- Roof of a robotic mower's sealed chassis. Outdoors, sun and rain; 30,000 a year.
- Datum: ground under the rear axle; x to tail, y right, z up, mm.
- Tub seal: z 131.6, within x -345 to 98, y -116 to 152. Thirteen 3.5 screws from below: (91.5,-45) (91.5,60) (53,±107.7) (-62,±109.5) (-165,-109.5) (-262,-109.5) (-338.5,±38) (-165,145.5) (-243,145.5) (-292,104.9).
- Cutter: 64 across at (-205,92), to z 180.
- Guide rods, 8 across, to z 199.5: (-175.6,56.6) (-167,118). A spring round each pushes up 8 N at z 200. The cutter's sleeves, 14 across, slide up them to z 193.5.
- Dial shaft: 14 across, O-ring 14x2, (-114.9,79.3), leaving at z 204.
- Hump cap on z 204: (-235,92) (-198,122) (-204,62).
- Display pod: seal on z 164; screws x -202/-92, y -60/-2, z 176.
- Stop switches: (-109,-61) (-109,-1), z 164.
- Boards: (-275,-52) (-275,12), z 155; (75,-22) (75,2), z 147.
- Rain studs, 2.5 across: (84,45) (84,52).
- Floating body: bumps of 0.7 J; its post, 14 across at (-272,-20), stops 5 forward. In a frontal bump it moves 5 back, and its front edge strikes the cover's front wall at x -345, y ±26 to ±52, z 133 to 137.

Sun, rain and this many mounting points call for one injection moulding in ASA, which keeps its surface outdoors.

The general wall is 4 mm. The main deck lies at z 164. The cutter and dial need more height, so a hump rises there to z 204. Its sides lean, which also frees it from the mould.

Thirteen bosses reach down to the seal plane, with 2.8 mm pilots for the screws. Sockets of 8.14 mm steady the rods' upper ends and leave 1.7 mm above them, so a long rod cannot lift the roof. The dial's bore widens to 17.3 mm at the top for the O-ring.

A lip stands inside the pod's seal, and fences locate the two stop switches. At the tail a 1.5 mm apron hangs over the seam to z 120, so water from the deck drips off below the seal. An upright block on the front deck stops the floating body moving forward. The ribbed barrel and nine sunk fields are also moulded in.

The two pilots for the front board, at x -275, run on into the deck to z 162, as the tail board's also run on into theirs. If they ended at the deck's underside, z 160, they would be 5 mm deep, but a 2.9 x 8 screw reaches 6.4 mm past the 1.6 mm board and would bottom before it clamps. At 7 mm deep they leave 0.6 mm beyond the screw's tip; 2 mm of deck stays above them.

The part in CadQuery (millimetres):

```python
"""Cover."""

import math
import cadquery as cq

CHASSIS_WALL = 4
DRAFT = 1.5
PILOT, CLEAR, BOSS = 2.8, 4.0, 8.0  # for the 3.5 thread-forming screws
PILOT_S, CLEAR_S, BOSS_S = 2.3, 3.2, 6.0  # for the 2.9 ones
CUTTER = (-205, 92)
DIAL_REACH, DIAL_HEADING = 91, -8
DIAL = (CUTTER[0] + DIAL_REACH * math.cos(math.radians(DIAL_HEADING)), CUTTER[1] + DIAL_REACH * math.sin(math.radians(DIAL_HEADING)))
FLOAT = 5  # the shell gives so far each way
SEAM = 130
DECK = 164
SEAL_GAP = 1.6
CHASSIS = [(98, -74, 14), (98, 74, 14), (62, 116, 45), (-76, 116, 20), (-95, 124, 20), (-121, 124, 12), (-150, 152, 20), (-255, 152, 20), (-345, 60, 20), (-345, -60, 20), (-290, -116, 20), (62, -116, 45)]
SEAM_SCREWS = [(91.5, -45, 21), (91.5, 60, 21), (53, -107.7, 27), (53, 107.7, 27), (-62, -109.5, 27), (-62, 109.5, 27), (-165, -109.5, 27), (-262, -109.5, 27),
               (-338.5, -38, 15), (-338.5, 38, 15), (-165, 145.5, 27), (-243, 145.5, 27), (-292, 104.9, 26)]  # x, y, depth of the pilot
HUMP_TOP = 204
HUMP_R = 50.5
APRON_X, APRON_Z, APRON_T = 60, 120, 1.5  # the cover overlaps the seam at the tail
TAIL_DECK, TAIL_RAMP = 157, (52, 62)
FIELDS, FIELD_PITCH, FIELD_W, FIELD_Z = 9, 15, 13.6, 133  # sunk frames across the tail; they run out at the top
O_SEAT, O_DEPTH = 6.4, 0.78  # for the 4 x 1 O-rings round screws that pass a sealed wall
CAP_SCREWS = [(-235, 92), (-198, 122), (-204, 62)]
BARREL_Z, BARREL_R, BARREL_BANDS = 150, 35, (12, 26, 41, 56, 70)
RAIN_STUDS = [(84, 45), (84, 52)]
RAIN_DISH, RAIN_STEP = [(84, 46, 19, 32, 7), (84, 48.5, 11, 18, 4)], 0.6
RAIN_Z = TAIL_DECK - len(RAIN_DISH) * RAIN_STEP
MAGNET = (-272, -20, DECK + 2)
POD = [(-215, -75, 20), (-79, -75, 20), (-79, 13, 20), (-215, 13, 20)]
POD_SCREWS, POD_SEAT = [(x, y) for x in (-202, -92) for y in (-60, -2)], 176
STOP = (-109, -31)
STOP_PEGS = (-30, 30)
SWITCH = (13.3, 5.3)
SWITCH_PIN = -2.5
SWITCHES = [(STOP[0], STOP[1] + y) for y in STOP_PEGS]
BOARD_PILOT = 7
SENSOR_BOARD = ((-275, -20), 34, 100, 155, [(-275, -52), (-275, 12)])
TAIL_BOARD = ((75, -4), 26, 48, 147, [(75, -22), (75, 2)])
DISPLAY_PLUG = (-163, -31)
RODS, ROD_Z, ROD_L, SLEEVE_Z, SLEEVE_H = [(34, -31), (34, 31)], 114.5, 85, 154, 39
ROD_ROOM = 1.7
CAM_BOSS = 196
DIAL_R = 42.5


def tan(degrees):
    return math.tan(math.radians(degrees))


def polar(r, degrees, about=(0, 0)):
    return about[0] + r * math.cos(math.radians(degrees)), about[1] + r * math.sin(math.radians(degrees))


def outline(corners, inset=0.0, z=0.0, plane="XY"):
    """A closed wire through corners (x, y, radius), drawn in by inset."""
    spots = [cq.Vector(*c[:2]) for c in corners]
    hand = math.copysign(1, sum(a.cross(b).z for a, b in zip(spots, spots[1:] + spots[:1])))
    runs = []
    for i, p in enumerate(spots):
        u, v = (p - spots[i - 1]).normalized(), (spots[(i + 1) % len(spots)] - p).normalized()
        m, n = (cq.Vector(-w.y, w.x) * hand for w in (u, v))
        p, turn = p + (m + n) * (inset / (1 + m.dot(n))), math.atan2(u.cross(v).z, u.dot(v))
        radius = corners[i][2] if len(corners[i]) > 2 else 0
        if radius:
            radius = max(radius - inset * hand * math.copysign(1, turn), 0.3)
            back, sag = radius * abs(math.tan(turn / 2)), radius / math.cos(turn / 2) - radius
            runs.append([p - u * back, p + (v - u).normalized() * sag, p + v * back])
        else:
            runs.append([p])
    path = cq.Workplane(plane).workplane(offset=z).moveTo(runs[0][0].x, runs[0][0].y)
    for i, run in enumerate(runs):
        if i:
            path = path.lineTo(run[0].x, run[0].y)
        if len(run) == 3:
            path = path.threePointArc(run[1], run[2])
    return path.close()


def oblong(x, y, length, width, radius=0):
    return [(x + i * length / 2, y + j * width / 2, radius) for i, j in ((-1, -1), (1, -1), (1, 1), (-1, 1))]


def ruled(wires):
    """A ruled solid through the wires."""
    return cq.Workplane(obj=cq.Solid.makeLoft(wires, True))


def stack(corners, levels):
    """A ruled solid through the outline at levels (height, inset)."""
    return ruled([outline(corners, inset, z).val() for z, inset in levels])


def block(corners, z0, z1, inset=0.0, draft=DRAFT):
    """A drafted extrusion that narrows from z0 toward z1."""
    if not draft:
        return outline(corners, inset, z0).extrude(z1 - z0)
    return stack(corners, [(z0, inset), (z1, inset + abs(z1 - z0) * tan(draft))])


def across(corners, y0, y1, inset=0.0):
    """A side view (x, z), extruded along y."""
    return outline(corners, inset, -y0, "XZ").extrude(y0 - y1)


def along(corners, x0, x1, inset=0.0):
    """An end view (y, z), extruded along x."""
    return outline(corners, inset, x0, "YZ").extrude(x1 - x0)


def under(line, floor=0):
    """Closes a line of corners down to the floor."""
    return list(line) + [(line[-1][0], floor, 0), (line[0][0], floor, 0)]


def turned(profile, at=(0, 0)):
    """A half section (radius, z, corner radius), revolved about an upright axis."""
    return outline(profile, plane="XZ").revolve(360, (0, 0, 0), (0, 1, 0)).translate((at[0], at[1], 0))


def peg(at, d, z0, z1, draft=0.6):
    """An upright boss or core pin, d across at z0 and narrowing toward z1."""
    return turned([(0, z0), (d / 2, z0), (d / 2 - abs(z1 - z0) * tan(draft), z1), (0, z1)], at)


def boss(at, tip, root, depth, d=BOSS, pilot=PILOT):
    """A screw boss with its pilot hole, drafted from the root to the tip."""
    way = math.copysign(1, root - tip)
    return turned([(pilot / 2, tip), (d / 2, tip), (d / 2 + abs(root - tip) * tan(0.6), root), (0, root), (0, tip + way * depth), (pilot / 2 - depth * tan(0.55), tip + way * depth)], at)


def together(parts):
    """Several bodies on one stack, to be added or cut at once."""
    return cq.Workplane().newObject([part.val() for part in parts])


def oval(a, ra, b, rb, z):
    """The wire round two circles."""
    heading = math.degrees(math.atan2(b[1] - a[1], b[0] - a[0]))
    spread = math.degrees(math.acos((ra - rb) / math.dist(a, b)))
    p = [polar(r, heading + t, c) for r, t, c in ((ra, spread, a), (ra, 180, a), (ra, -spread, a), (rb, -spread, b), (rb, 0, b), (rb, spread, b))]
    return (
        cq.Workplane("XY", origin=(0, 0, z))
        .moveTo(*p[0])
        .threePointArc(p[1], p[2])
        .lineTo(*p[3])
        .threePointArc(p[4], p[5])
        .close()
        .val()
    )


def at_cutter(x, y):
    """A point given from the spindle, with x toward the dial."""
    return polar(math.hypot(x, y), DIAL_HEADING + math.degrees(math.atan2(y, x)), CUTTER)


def barrel(inset):
    r, profile = BARREL_R - inset, []
    for a, b in zip(BARREL_BANDS, BARREL_BANDS[1:]):
        profile += [(r - 2.2, a + 1), (r, a + 2.2), (r, b - 2.2), (r - 2.2, b - 1)]
    if inset:
        profile = [(r - 1, BARREL_BANDS[0] + inset + 1), (r - 1, BARREL_BANDS[-1] - inset - 1)]
    half = [(r - 17, BARREL_BANDS[0] + inset - 1), *profile, (r - 22, BARREL_BANDS[-1] - inset + 1), (0, BARREL_BANDS[-1] - inset + 1)]
    whole = (
        turned([(a, -b) for a, b in half[::-1]] + half)
        .rotate((0, 0, 0), (0, 0, 1), 90)
        .rotate((0, 0, 0), (1, 0, 0), -90)
        .translate((0, 0, BARREL_Z))
    )
    return whole.intersect(block(oblong(0, 0, 100, 160), DECK - 2 - inset, 200, draft=0))


def cover_form(inset):
    form = stack(CHASSIS, [(SEAM + SEAL_GAP - inset, inset), (156 - inset * 0.3, inset + 0.7), (178, inset * 1.17 + 14)])
    form = form.intersect(across(under([(-352, 148, 0), (-290, DECK, 30), (-100, DECK, 0), (-72, 174, 0), (39, 174, 20), (81, TAIL_DECK, 0), (101, TAIL_DECK, 0)], 100), -160, 160, inset))
    trough = along([(-112, 182), (-64, 155), (64, 155), (112, 182), (112, 190), (-112, 190)], -110, 110, -inset)
    form = form.cut(trough.intersect(across([(-120, DECK), (TAIL_RAMP[0], DECK), (TAIL_RAMP[1], TAIL_DECK), (120, TAIL_DECK), (120, 200), (-120, 200)], -130, 130, -inset)))
    hump = ruled([oval(CUTTER, r + HUMP_R - inset, DIAL, r + 38 - inset, z) for r, z in ((1.6, 156 - inset), (0, HUMP_TOP - inset))])
    tower = ruled([cq.Wire.makeCircle(r - inset, cq.Vector(*c, z), cq.Vector(0, 0, 1)) for c, r, z in (((-111, 70), 53.1, 154 - inset), (DIAL, DIAL_R, HUMP_TOP - inset))])
    return (
        form.union(hump)
        .union(peg((CUTTER[0] + 5, CUTTER[1] - 5), 2 * (HUMP_R + 1 - inset), 160 - inset, HUMP_TOP - inset))
        .union(tower)
        .union(barrel(inset))
        .union(together([peg(p, 13.4 - 1.4 * inset, DECK - 1 - inset, POD_SEAT - 0.75 * inset, 1) for p in POD_SCREWS]))
    )


def make_cover():
    roof = HUMP_TOP - CHASSIS_WALL
    inside = [boss(p, SEAM + SEAL_GAP, 180, p[2], 8.5) for p in SEAM_SCREWS]
    inside += [boss(p, board[3], deck, BOARD_PILOT, BOSS_S, PILOT_S) for board, deck in ((SENSOR_BOARD, DECK), (TAIL_BOARD, TAIL_DECK)) for p in board[4]]
    inside.append(block(oblong(*RAIN_DISH[1]), TAIL_DECK, RAIN_Z - CHASSIS_WALL))
    inside += [turned([(4.7, SLEEVE_Z + SLEEVE_H + 1), (6.5, SLEEVE_Z + SLEEVE_H + 1), (6.8, HUMP_TOP), (0, HUMP_TOP), (0, SLEEVE_Z + SLEEVE_H + 5.7)], at_cutter(*p)) for p in RODS]
    inside.append(peg(DIAL, 22.4, HUMP_TOP, CAM_BOSS))
    switches = [(x + SWITCH_PIN, y) for x, y in SWITCHES]

    cover = cover_form(0)
    apron = stack(CHASSIS, [(APRON_Z, -APRON_T - 0.4), (SEAM + SEAL_GAP, -APRON_T - 0.25), (TAIL_DECK - 2, 0.9)]).cut(block(CHASSIS, SEAM + SEAL_GAP, APRON_Z - 1, -0.25, -0.7))
    cover = cover.union(apron.intersect(block(oblong(APRON_X + 50, 0, 100, 260), APRON_Z - 1, TAIL_DECK, draft=1)))
    cover = cover.cut(together([block(oblong(CHASSIS[0][0] + 2.2, FIELD_PITCH * (k - FIELDS // 2), 4, FIELD_W), FIELD_Z, TAIL_DECK, draft=-0.6) for k in range(FIELDS)]))
    cover = cover.cut(together([block(oblong(*step), TAIL_DECK - k * RAIN_STEP, TAIL_DECK + 0.5, draft=-30) for k, step in enumerate(RAIN_DISH, 1)]))
    cover = cover.cut(cover_form(CHASSIS_WALL).cut(together(inside)))
    cover = cover.cut(together([peg(p, PILOT_S, board[3], board[3] + BOARD_PILOT, 0.55) for board in (SENSOR_BOARD, TAIL_BOARD) for p in board[4]]))  # the boards' pilots run on into the deck
    cover = cover.union(block(oblong(MAGNET[0] - 7.1 - FLOAT - 2, MAGNET[1], 4, 16), DECK - 1, DECK + 6))  # stops the shell going forward
    cover = cover.union(block(POD, DECK - 1, DECK + 3, 3.15, 1).cut(block(POD, DECK - 1, DECK + 4, 5.6, -1)))  # a lip inside the pod's seal
    cover = cover.union(together([block(oblong(*p, *SWITCH), DECK, DECK + 4.5, -2, 1).cut(block(oblong(*p, *SWITCH), DECK, DECK + 5, -0.1, -0.6)) for p in switches]))  # the stop switches' seats
    cover = cover.cut(together([peg(at_cutter(*p), 8.14, ROD_Z + ROD_L + ROD_ROOM, SLEEVE_Z + SLEEVE_H, -0.6) for p in RODS]))
    cover = cover.cut(turned([(0, 190), (7.6, 190), (7.6, CAM_BOSS), (7.2, CAM_BOSS + 0.4), (7.2, roof), (8.65, roof), (8.65, HUMP_TOP + 1), (0, HUMP_TOP + 1)], DIAL))
    cover = cover.cut(together([peg(p, CLEAR_S, HUMP_TOP + 1, roof - 1, 0) for p in CAP_SCREWS] + [peg(p, CLEAR, POD_SEAT + 1, POD_SEAT - 4, 0) for p in POD_SCREWS]))
    cover = cover.cut(together([*(block(oblong(*p, 11, 3), DECK - 4, DECK + 1, draft=0) for p in switches), peg(DISPLAY_PLUG, 19, DECK + 1, DECK - 4, 0)]))
    cover = cover.cut(together([peg(p, O_SEAT, HUMP_TOP + 1, HUMP_TOP - O_DEPTH, 0) for p in CAP_SCREWS]))
    return cover.cut(together([peg(p, 2.44, RAIN_Z + 1, 150, 0) for p in RAIN_STUDS]))


result = make_cover()
```
